Between wrist and gripper a knit sleeve covers our robot's hand. Your guard carries the far half of it and keeps it off the gears and wires. Distances run from the wrist axis along the hand.

- Sleeve's outer skin, as half width / depth to one side / depth to the other: 29/29/25 mm at 55; 23/30/23 at 94; 26.5/30/29 at 130; 26.5/28/26.5 at 142; 20/20/21 at 156; 17.5/17.5/18.5 at 171. The knit is 0.8 mm thick.
- Beam: tube of 15.875 mm, with 3.4 mm cross holes at 70 and 100.
- The near guard meets yours in the middle plane. Its 2.9 mm tapping screws pass the beam and come out 6.6 mm on your side.
- Inside: a 46 mm round flange from 127 to 140, and a 16 mm motor from 85 to 127, 19 mm off the axis on the first-named side. Its mount reaches 27.5 mm out there, from 127 to 131.

It only feels the sleeve's pull and a hand's grip. Keep it light: it rides at the arm's end. 50 a year.

The guard is a free-form half shell that changes section along its length. Printed in PA12 powder it needs no mould and keeps its posts in one piece with the skin.

The shell runs from 55 to 171 mm and lies 0.84 mm inside the sleeve's outer skin, so the knit rests on it. A wall of 1.2 mm keeps it light and still leaves about 0.5 mm over the motor and its mount, and 1 mm over the round flange.

Two posts of 9 mm diameter stand at the beam's cross holes. Each ends in a saddle cut to the beam's own radius. It therefore bears on the tube, and tightening the screws doesn't bend the thin shell.

The near guard takes the screws' heads and this one their threads. Each post has a 2.3 mm pilot that runs 10.5 mm past the beam's surface, deeper than the screw's 6.6 mm.

The model, in CadQuery:

```python
"""Far hand guard."""

import math
import cadquery as cq

Y = cq.Vector(0, 1, 0)
LEAN = 26
ELBOW_BEND = 84.5
WRIST_BEND = 180 - LEAN - ELBOW_BEND
FORE_TUBE = 15.875
GUARD_WALL, GUARD_POST_D = 1.2, 9
HAND_POSTS = (70, 100)
HEM_R = 17
CLOTH, CLOTH_GAP = 0.8, 0.04
# x, inner, outer, half, full_in, full_out
HAND_ROWS = [(55, -29, 25, 29, 3, 3.4), (74, -29, 24, 25.5, 2.4, 2.8), (94, -30, 23, 23, 2.2, 2.4), (114, -30, 24, 24, 2.1, 2.1), (130, -30, 29, 26.5, 2, 1.9),
             (142, -28, 26.5, 26.5, 2, 2), (156, -20, 21, 20, 2, 2), (171, -17.5, 18.5, 17.5, 2, 2), (186, -HEM_R, HEM_R, HEM_R, 2, 2)]
# outer angle and radius, inner angle and radius about the wrist, half, full_in, full_out
WRIST_ROW = (118, 37, 17, 46, 31.5, 3.2, 4)
STATION_STEP, HALF_POINTS = 10, 28
POST_REACH, GUARD_INSET = 60, CLOTH + CLOTH_GAP


def polar(r, angle):
    return r * math.cos(math.radians(angle)), r * math.sin(math.radians(angle))


def stations():
    """The sleeve's sections along the guard, on curves that pass through the rows and never overshoot them."""
    a, r_out, b, r_in, *rest = WRIST_ROW
    z_in, x_in = polar(-r_in, b - WRIST_BEND)
    z_out, x_out = polar(r_out, a - WRIST_BEND)
    rows = [(x_in, z_in, x_out, z_out, *rest)] + [(x, inner, x, outer, *shape) for x, inner, outer, *shape in HAND_ROWS]
    steps = [(math.dist(a[:2], b[:2]) + math.dist(a[2:4], b[2:4])) / 2 for a, b in zip(rows, rows[1:])]
    rates = [[(v - u) / h for u, v in zip(a, b)] for a, b, h in zip(rows, rows[1:], steps)]
    slopes = [[2 * p * q / (p + q) if p * q > 0 else 0 for p, q in zip(a, b)] for a, b in zip(rates, rates[1:])]
    # the first and last rows only set the slopes at the guard's ends
    rows, steps = rows[1:-1], steps[1:-1]
    found = []
    for k, h in enumerate(steps):
        count = max(round(h / STATION_STEP), 2)
        for t in (i / count for i in range(count + (k == len(steps) - 1))):
            found.append([
                (1 + 2 * t) * (1 - t) ** 2 * a + t * (1 - t) ** 2 * h * p + t * t * (3 - 2 * t) * b + t * t * (t - 1) * h * q
                for a, b, p, q in zip(rows[k], rows[k + 1], slopes[k], slopes[k + 1])
            ])
    return found


def half_outline(station, inset):
    """Half the way round a station, so far inside the sleeve's skin: from its inner side over -y."""
    x_in, z_in, x_out, z_out, half, full_in, full_out = station
    inner, outer = cq.Vector(x_in, 0, z_in), cq.Vector(x_out, 0, z_out)
    middle, across = (inner + outer) * 0.5, (outer - inner) * 0.5

    def skin(angle):
        a, b = polar(1, angle)
        n = full_out if a > 0 else full_in
        size = (abs(a) ** n + abs(b) ** n) ** (-1 / n)
        return middle + across * (a * size) + Y * (half * b * size)

    points = []
    for angle in (180 + 180 * k / HALF_POINTS for k in range(HALF_POINTS + 1)):
        out = (skin(angle + 0.5) - skin(angle - 0.5)).cross(across.cross(Y)).normalized()
        points.append(skin(angle) - out * inset)
    return cq.Edge.makeSpline(points, parameters=list(range(HALF_POINTS + 1)))


def wall(outside, inside):
    return cq.Wire.assembleEdges([
        outside,
        cq.Edge.makeLine(outside.endPoint(), inside.endPoint()),
        inside,
        cq.Edge.makeLine(inside.startPoint(), outside.startPoint()),
    ])


def filled(edge):
    """A half outline closed behind the beam's axis."""
    start, end, back = edge.startPoint(), edge.endPoint(), Y * 15
    return cq.Wire.assembleEdges([edge, *cq.Wire.makePolygon([end, end + back, start + back, start]).Edges()])


rows = stations()
spots = [(x, 0) for x in HAND_POSTS]

# posts from the beam to the middle of the wall
inside = cq.Solid.makeLoft([filled(half_outline(s, GUARD_INSET + GUARD_WALL / 2)) for s in rows])
beam = cq.Workplane("YZ").circle(FORE_TUBE / 2).extrude(200)
posts = (
    cq.Workplane("XZ", origin=(0, -0.4 * FORE_TUBE, 0))
    .pushPoints(spots)
    .circle(GUARD_POST_D / 2)
    .extrude(POST_REACH)
    .intersect(cq.Workplane(obj=inside))
    .cut(beam)
)

shell = cq.Solid.makeLoft([wall(half_outline(s, GUARD_INSET), half_outline(s, GUARD_INSET + GUARD_WALL)) for s in rows])
pilots = cq.Workplane("XZ").pushPoints(spots).circle(2.3 / 2).extrude(FORE_TUBE / 2 + 10.5)

result = cq.Workplane(obj=shell).union(posts).cut(pilots)
```
